- Ties two corner posts of a floor-standing switchgear cabinet together, at its top or bottom, and takes the push of the foam seals of the upright panel and of the roof. At the bottom the floor plate lies on it instead of the roof's seal.
- Datum: the root line of the open outer corner between panel and roof. The inner faces of both lie 41.5 mm outward of it.
- Each seal is 12 mm wide and lies 4 to 16 mm inward of the datum. It must be squeezed from 6 to 4 mm, and then pushes with 690 × 12 × 0.015 = 124 N.
- The panels' folded edges reach in to 30.7 mm from the datum.
- The posts' facing walls are 707 mm apart. In the panel seal's plane their own sealing lips leave 674 mm free; in the roof seal's plane the next rail arrives at 90 degrees.
- Dusty rooms with splashing water.
- 1600 a year.

Two sealing planes at right angles, with a free corner between them, call for a W-shaped section. I cut it from 1.5 mm DC01 by laser and give it three bends, then weld it between the posts.

The two lips stand 37.5 mm out from the root. With the panels at 41.5 mm, that leaves the 4 mm that the foam needs. The notch between the lips is open, so the panels' folded edges can dip into it outside the seal.

Each lip is 18 mm wide. Its outer bend radius takes up 3 mm, so the foam, which starts at 4 mm, lies wholly on flat sheet and has 2 mm to spare at the inner edge.

The webs run the full 707 mm. The one that reaches out to the panel's lip butts on the posts. The posts end level with the datum, so the other web stands beyond them and meets the next rail's web edge to edge. The panel's lip is cut back to 674 mm to fit between the posts' lips. The roof's lip is mitred at 45 degrees to meet the next rail, so the sealing face goes round the corner without a step.

Taking the whole bend away with each lip would leave a slit 1.5 mm wide and 16.5 mm long between the web and each post's lip, and a hole of about 3 mm at the outer tip of each mitre. Both would let dust and water in past the seals, and are wide to fill in 1.5 mm sheet. So both cuts stop inside the bend. The web reaches to 0.5 mm from the post's lip, with a sloped corner that leaves up to 0.8 mm at the post's own bend, and the hole at the mitre's tip shrinks to about 1 mm. One pass of MIG weld closes gaps of that size, and the weld drawing must call for it along both, without a break, before any frame is made.

CAD program (FreeCAD, mm):

```python
"""Frame rail. One lip butts between the posts' lips; the other is mitred to the next rail's."""

import math

import FreeCAD as App
import Part
from FreeCAD import Vector

WIDTH = 800  # over the roof; the depth is the same
SHEET = 1.5  # door and frame
SKIN = WIDTH / 2 - 2  # the door's outer face
SKIN_IN = SKIN - SHEET  # inner faces of door, cover and walls
GASKET_GAP = 4
NOTCH, LIP = 37.5, 18  # the frame's W section: an open corner and two sealing lips
POST = SKIN_IN - GASKET_GAP - NOTCH  # root of the notch
RAIL_L = 2 * (POST - SHEET)
WELD_GAP = 0.5  # left at the ends of the bends, for the weld to close


def outline(corners, z):
    """A face at height z with square corners, each given as x, y and its radius."""
    points = [Vector(x, y, z) for x, y, _ in corners]
    arcs, ends = [], []
    for i, (_, _, r) in enumerate(corners):
        p = points[i]
        a = (points[i - 1] - p).normalize()
        b = (points[(i + 1) % len(points)] - p).normalize()
        start, end = p + a * r, p + b * r
        middle = p + (a + b) * (r * (1 - math.sqrt(0.5)))
        arcs.append(Part.Arc(start, middle, end).toShape() if r else None)
        ends.append((start, end))
    edges = []
    for i, arc in enumerate(arcs):
        edges.append(Part.LineSegment(ends[i - 1][1], ends[i][0]).toShape())
        if arc:
            edges.append(arc)
    return Part.Face(Part.Wire(edges))


def frame_section(z):
    """The W section, about the root of its notch."""
    inner, outer = SHEET, 2 * SHEET  # bend radii
    return outline([
        (-LIP, NOTCH - SHEET, 0),
        (-SHEET, NOTCH - SHEET, inner),
        (-SHEET, -SHEET, outer),
        (NOTCH - SHEET, -SHEET, inner),
        (NOTCH - SHEET, -LIP, 0),
        (NOTCH, -LIP, 0),
        (NOTCH, 0, outer),
        (0, 0, inner),
        (0, NOTCH, outer),
        (-LIP, NOTCH, 0),
    ], z)


bend = 2 * SHEET
edge, tip = NOTCH - SHEET - WELD_GAP, SHEET + WELD_GAP  # the web's edge beside the post's lip, and the mitre's outer end
piece = frame_section(-RAIL_L / 2).extrude(Vector(0, 0, RAIL_L))
for s in (-1, 1):
    # the slope at the end of the web's edge clears the post's bend
    butt = [(NOTCH + SHEET, s * (POST - LIP)), (edge, s * (POST - LIP)), (edge, s * (POST - bend)), (edge - bend, s * POST), (NOTCH + SHEET, s * POST)]
    mitre = [(-LIP, s * (POST - LIP)), (-tip, s * (POST - tip)), (0, s * (POST - tip)), (0, s * POST), (-LIP, s * POST)]
    for path, low, high in ((butt, -NOTCH, NOTCH), (mitre, NOTCH - bend, NOTCH)):
        wire = Part.makePolygon([Vector(x, low, z) for x, z in path + path[:1]])
        piece = piece.cut(Part.Face(wire).extrude(Vector(0, high - low, 0)))

result = piece
Part.show(result)
```
